An air cylinder that tilts a robot's tool hangs beside the arm from a single cross pin. This bracket holds the pin.

Datum is the pin's axis. The pin is 15 mm in diameter and 52 long, stays still and must be secured. The arm's flat aluminium face is 63 mm away, with six M6 threads at ±38 across and 0 and ±14 in height; its wall is 10 thick there. The cylinder's eye is 31.6 wide, reaches 18 from the axis and swings about 2°. The cylinder pulls or pushes along the arm with up to 3 kN, twice a minute. It hangs on the arm's moving end, so weight counts. 120 a year.

The 63 mm offset turns 3 kN into 189 N·m at the face, so the foot has to resist tipping. It is 96 wide, 44 high and 12 thick. Tipping about its edge, the most loaded M6 screws see about 1.8 kN each, which a thread in 10 mm of aluminium can hold.

Two ears, each 10 mm thick, stand 32 mm apart and leave 0.4 mm of play for the eye. The pin presses on them with 3,000 / (2 x 10 x 15) = 10 MPa. Between the ears the body is solid up to 28 mm from the axis, 10 mm clear of the eye, which keeps the ears short.

The bracket is milled from 6061-T6. Its outline is the same through the full height, with 6.5 mm inside corners for the cutter. Both pin holes are reamed in line, and an M5 set screw in one ear locks the pin.

The model, in CadQuery:

```python
"""Cylinder bracket."""

import cadquery as cq

SIDES = (-1, 1)


def grid(dx, dy, x=0, y=0):
    """Four places, dx by dy apart, about x, y."""
    return [(x + i * dx / 2, y + j * dy / 2) for i in SIDES for j in SIDES]


CLEAR = {3: 3.2, 4: 4.5, 5: 5.5, 6: 6.6, 8: 9, 10: 11, 12: 13.5, 16: 17.5, 20: 22}
B6002_BORE = 15  # the pin's diameter
PROFILE_STOCK = 2
ARM_BELT_WIDTH = 20
ARM_BELT_EAR = 10
RIM_W = 2
RIM_PLAY = 1
WHEEL_EXTRA = 2 * (RIM_W + RIM_PLAY)
IDLER_SPACER = 3
FORK_NOSE = 10
MILL_R = 6.5  # inside corners of milled outlines
LOWER = (100, 70)
LOWER_FRONT = -40
LOWER_SEAT = LOWER_FRONT + LOWER[1]
LOWER_BACK = LOWER_SEAT + PROFILE_STOCK
CLEVIS_Y = 95
CLEVIS_FOOT = (96, 12, 44)
CLEVIS_SCREWS = grid(76, 28) + [(-38, 0), (38, 0)]


def fork_gap(belt_width):
    return belt_width + WHEEL_EXTRA + 2 * IDLER_SPACER


def both_sides(right):
    return right + [(-x, y) for x, y in right[::-1]]


inner, back, (width, foot, height) = fork_gap(ARM_BELT_WIDTH) / 2, LOWER_BACK - CLEVIS_Y, CLEVIS_FOOT
outer, nose = inner + ARM_BELT_EAR, B6002_BORE / 2 + FORK_NOSE
right = [(width / 2, back), (width / 2, back + foot), (outer, back + foot), (outer, nose), (inner, nose), (inner, -28)]

piece = (
    cq.Workplane("XY")
    .polyline(both_sides(right))
    .close()
    .extrude(height / 2, both=True)
    .edges("|Z")
    .edges(cq.selectors.BoxSelector((-outer - 1, back + foot - 1, -1), (outer + 1, -28 + 1, 1)))
    .fillet(MILL_R)
)
pin = cq.Workplane("YZ", origin=(-outer, 0, 0)).circle(B6002_BORE / 2).extrude(2 * outer)
screws = cq.Workplane("XZ", origin=(0, back, 0)).pushPoints(CLEVIS_SCREWS).circle(CLEAR[6] / 2).extrude(-foot)
nose_hole = cq.Workplane("XZ", origin=((inner + outer) / 2, nose, 0)).circle(5 / 2).extrude(nose)

result = piece.cut(pin).cut(screws).cut(nose_hole)
```
